This is the bearing housing of a robot's rocking beam, which swings 3° each way on a fixed pin.

Measured along the pin from the inner cheek's face:
- The second cheek's face is at 64 mm.
- The beam is a 10 mm steel plate from 9 to 19 mm, with a 32.2 mm hole. The housing is welded into it from the outer side.

Other needs:
- Hold two dry bushes for a 20 mm pin: 23 mm outside, 15 mm long, each with a flange 30 mm wide and 1.5 mm thick facing a cheek.
- Leave 0.3 mm of play at each cheek.
- Carry 1.9 kN across the pin, acting about 20 mm from the inner cheek.
- Run without grease in indoor dust.
- 600 pieces a year.

A round housing that is welded into a plate is a turning job, and S235 welds readily to the beam.

The length follows from the cheeks: 64 less two flanges and two plays gives 60.4 mm. A 32 mm spigot, 17.2 mm long, passes through the plate and stands 7.2 mm out behind it. The body is 36 mm in diameter, so its shoulder stops against the plate's outer face and sets the position before welding.

The bore is 23 mm right through, which leaves walls of 4.5 and 6.5 mm round the bushes. It is reamed after welding, since the weld lies close to one bush seat. Chamfers of 0.5 mm lead the bushes in.

The long bearing base pays off here. The inner bush takes about 1.45 kN, or 1,450 / (20 × 15) = 4.8 MPa.

The model, in CadQuery:

```python
"""Pivot boss. z runs outward along the pin from the housing's inner end, 1.8 mm from the inner cheek's face.

FORK_X (the cheeks' faces) and CARRIER_X (the beam's inner face) are measured from the robot's middle; the inner cheek's face is at 221.
"""

import cadquery as cq

CARRIER_X = 230
CARRIER_T = 10
PIVOT_BORE = 23
PIVOT_FLANGE = 1.5
BOSS_D = 36
BOSS_SPIGOT = 32
FORK_X = (221, 285)
PLAY = 0.3

BOSS_SPAN = FORK_X[0] + PLAY + PIVOT_FLANGE, FORK_X[1] - PLAY - PIVOT_FLANGE
BOSS_L, BOSS_STEP = round(BOSS_SPAN[1] - BOSS_SPAN[0], 1), round(CARRIER_X + CARRIER_T - BOSS_SPAN[0], 1)


def make_pivot_boss():  # reamed after welding
    lead_in = 0.5
    return (
        cq.Workplane("XY")
        .circle(BOSS_SPIGOT / 2)
        .extrude(BOSS_STEP)
        .faces(">Z")
        .workplane()
        .circle(BOSS_D / 2)
        .extrude(BOSS_L - BOSS_STEP)
        .faces(">Z")
        .workplane()
        .hole(PIVOT_BORE)
        .faces("<Z")
        .edges()
        .chamfer(lead_in)
        .faces(">Z")
        .edges(cq.selectors.RadiusNthSelector(0))
        .chamfer(lead_in)
    )


result = make_pivot_boss()
```
